This is the leg of a 12.3 kg delivery drone: four per aircraft, 600 a year. Heights are from the ground.

- A foot 17.6 mm square slides 6 mm up inside. A 3 mm pin at 13 mm, 5.5 mm off centre, stops it.
- The foot's spring pushes on a seat held by two 3 mm pins at 63.5 mm, 5.5 mm either side of centre.
- Frame gussets have 3.2 mm holes 8 mm apart: on the side faces at 116, 132, 248 and 264 mm, and on the rear legs' end faces at 84 and 100 mm.
- Also on the end faces: a front panel at 235 mm (holes 11 mm apart) and a canopy bracket at 327 and 342 mm.
- A charging lead leaves sideways at 384 mm through a 6 mm grommet.
- A bracket rests on top at 406 mm, plugs in 15 mm and takes a side screw at 398 mm.

Touchdown puts 0.83 kN on the seat. It works outdoors.

The foot, its spring and the charging lead all live inside the leg, so it is a tube. Stock 20 mm square 6063 with a 1 mm wall has an 18 mm bore, which guides the 17.6 mm foot with 0.2 mm a side.

I saw it to 399 mm, from 7 to 406 mm. With the foot fully in, the leg's end still clears the ground by 1 mm.

The touchdown load enters through the two seat pins. They bear on four hole edges of 3 by 1 mm, so 830 N / 12 mm² gives 69 MPa, well under the alloy's yield. Where the gusset holes cut the tube, about 63 mm² remains and sees 13 MPa.

Every leg gets the full set of holes, drilled through both walls. Front and rear, left and right are then one part, and some holes stay empty. Black anodising protects it outdoors.

The part in build123d (millimetres):

```python
"""Leg."""

from build123d import *

CUT = Mode.SUBTRACT
SIDES = (1, -1)
CORNERS = [(1, -1), (1, 1), (-1, 1), (-1, -1)]
M3_CLEAR = 3.4
M4_CLEAR = 4.5
PILOT = 2.3  # for 2.9 mm tapping screws
RIVET_HOLE = 3.2
BOX, BOX_WALL, RAIL_WALL = 20, 1, 1.5
LEG_X, LEG_Y, LEG_FROM, LEG_TO = 147, 161, 7, 406
BRACE_Z, RAIL_Z, REAR_BRACE_Z, CROSS_Y = 130, 262, 84, 65
GUSSET_RISE = 2
LEG_RIVETS, TUBE_RIVETS = [(side * 4, v) for v in (0, -16) for side in SIDES], [(17, 0), (30, 0)]
CHARGE_LEAD_Z = 384
LEG_TOP_SCREW_Z = 398
FOOT_TOP = 26
FOOT_SPRING = (6.5, 16, 32)
FOOT_PRELOAD = 0.5
SEAT_FROM, SEAT_LENGTH, LEG_PIN_D, LEG_PIN_Y, FOOT_PIN_Z = FOOT_TOP + FOOT_SPRING[2] - FOOT_PRELOAD, 12, 3, 5.5, 13
LEG_PINS = [(LEG_PIN_Y, FOOT_PIN_Z), *[(side * LEG_PIN_Y, SEAT_FROM + SEAT_LENGTH / 2) for side in SIDES]]
FASCIA_RIVET_Z = 235
FASCIA_RIVET_X = 5.5
SIDE_ANTENNA = (169, 62, 251)
RAIL_RIVET_Z, BRACKET_RIVET_Y, SWITCH_RIVET_Y = 264, 5, 18
CROSS_BOLT_X = 119  # near the cross tubes' ends
DECK_BOLTS = [(x * a, y * CROSS_Y) for a in (CROSS_BOLT_X, LEG_X) for x, y in CORNERS]
WINCH_BOLT_X, CRUSH_D, GROMMET_HOLE = 55, 7, 6
BAR_HALF = 65
SHELF_SCREW_X = 56
CANOPY_BRACKET_Z = (327, 342)


def across(axis, at):
    """The sketch plane square to an axis. Its coordinates are the other two, in the order x, y, z."""
    return {"X": Plane.YZ.offset(at), "Y": Plane.XZ.offset(-at), "Z": Plane.XY.offset(at)}[axis]


def prism(axis, sketch, start, end, mode=Mode.ADD):
    """Extrudes a sketch along an axis."""
    way = {"X": (1, 0, 0), "Y": (0, 1, 0), "Z": (0, 0, 1)}[axis]
    extrude(across(axis, min(start, end)) * sketch, abs(end - start), dir=way, mode=mode)


def rounds(axis, places, d, start, end, mode=Mode.ADD):
    """Round bosses or holes along an axis."""
    with BuildSketch() as circles:
        with Locations(*places):
            Circle(d / 2)
    prism(axis, circles.sketch, start, end, mode)


def outline(points, radius=0):
    """A polygon with rounded corners. A third number in a point is that corner's own radius."""
    with BuildSketch() as shape:
        with BuildLine():
            Polyline(*[p[:2] for p in points], close=True)
        make_face()
        for p in points:
            if r := (p[2] if len(p) > 2 else radius):
                fillet(shape.vertices().sort_by_distance((p[0], p[1], 0))[0], r)
    return shape.sketch


def rectangle(u0, u1, v0, v1, radius=0):
    return outline([(u0, v0), (u1, v0), (u1, v1), (u0, v1)], radius)


def box_tube(axis, start, end, wall):
    prism(axis, rectangle(-BOX / 2, BOX / 2, -BOX / 2, BOX / 2), start, end)
    inner = BOX / 2 - wall
    prism(axis, rectangle(-inner, inner, -inner, inner), start, end, CUT)


def bolt_holes(axis, places, side):
    """A bolt's hole in one wall, and its crush sleeve's in the wall on that side."""
    return [(axis, places, M4_CLEAR, -side), (axis, places, CRUSH_D + 0.2, side)]


INNER_X, INNER_Y = LEG_X - BOX / 2, LEG_Y - BOX / 2
SIDE_JOINT_Z = (BRACE_Z + GUSSET_RISE, RAIL_Z + GUSSET_RISE)
ALONG_TUBE = [LEG_Y - u for u, _ in TUBE_RIVETS]
LEG_HOLES = [("X", [(u, z + v) for z in SIDE_JOINT_Z for u, v in LEG_RIVETS], RIVET_HOLE), ("X", LEG_PINS, LEG_PIN_D), ("X", [(0, LEG_TOP_SCREW_Z)], M3_CLEAR),
             ("X", [(0, CHARGE_LEAD_Z)], GROMMET_HOLE), ("Y", [(u, REAR_BRACE_Z - v) for u, v in LEG_RIVETS], RIVET_HOLE),
             ("Y", [*[(s * FASCIA_RIVET_X, FASCIA_RIVET_Z) for s in SIDES], *[(0, z) for z in CANOPY_BRACKET_Z]], RIVET_HOLE)]
SIDE_GUSSET_HOLES = ("X", [(s * y, GUSSET_RISE) for s in SIDES for y in ALONG_TUBE], RIVET_HOLE)
BRACE_HOLES = [SIDE_GUSSET_HOLES, ("X", [(20 * y, 5.5 * z) for y, z in CORNERS], PILOT)]
RAIL_HOLES = [SIDE_GUSSET_HOLES, *bolt_holes("Z", [(0, s * CROSS_Y) for s in SIDES], 1),
              ("X", [(s * y, RAIL_RIVET_Z - RAIL_Z) for s in SIDES for y in (SWITCH_RIVET_Y, SIDE_ANTENNA[1] - BRACKET_RIVET_Y, SIDE_ANTENNA[1] + BRACKET_RIVET_Y)], RIVET_HOLE)]
REAR_BRACE_HOLES = [("Y", [(s * (LEG_X - u), 0) for s in SIDES for u, _ in TUBE_RIVETS], RIVET_HOLE)]
CROSS_HOLES = [*bolt_holes("Z", [(x, 0) for x, y in DECK_BOLTS[:4] if y > 0], 1), ("Y", [(s * WINCH_BOLT_X, 0) for s in SIDES], CRUSH_D + 0.1)]
BAR_HOLES = [("Z", [(s * SHELF_SCREW_X, 0) for s in SIDES], M3_CLEAR), ("Y", [(0, 0)], M4_CLEAR, -1)]
FRAME_TUBES = {"leg": ("Z", LEG_FROM, LEG_TO, LEG_HOLES), "side_brace": ("Y", -INNER_Y, INNER_Y, BRACE_HOLES), "deck_rail": ("Y", -INNER_Y, INNER_Y, RAIL_HOLES, RAIL_WALL),
               "rear_brace": ("X", -INNER_X, INNER_X, REAR_BRACE_HOLES), "cross_tube": ("X", -INNER_X + 0.2, INNER_X - 0.2, CROSS_HOLES), "shelf_bar": ("X", -BAR_HALF, BAR_HALF, BAR_HOLES)}


def frame_tube(axis, start, end, holes, wall=BOX_WALL):
    with BuildPart() as tube:
        box_tube(axis, start, end, wall)
        for way, places, d, *side in holes:
            rounds(way, places, d, *((0, side[0] * BOX) if side else (-BOX, BOX)), CUT)
    return tube.part


result = frame_tube(*FRAME_TUBES['leg'])
```
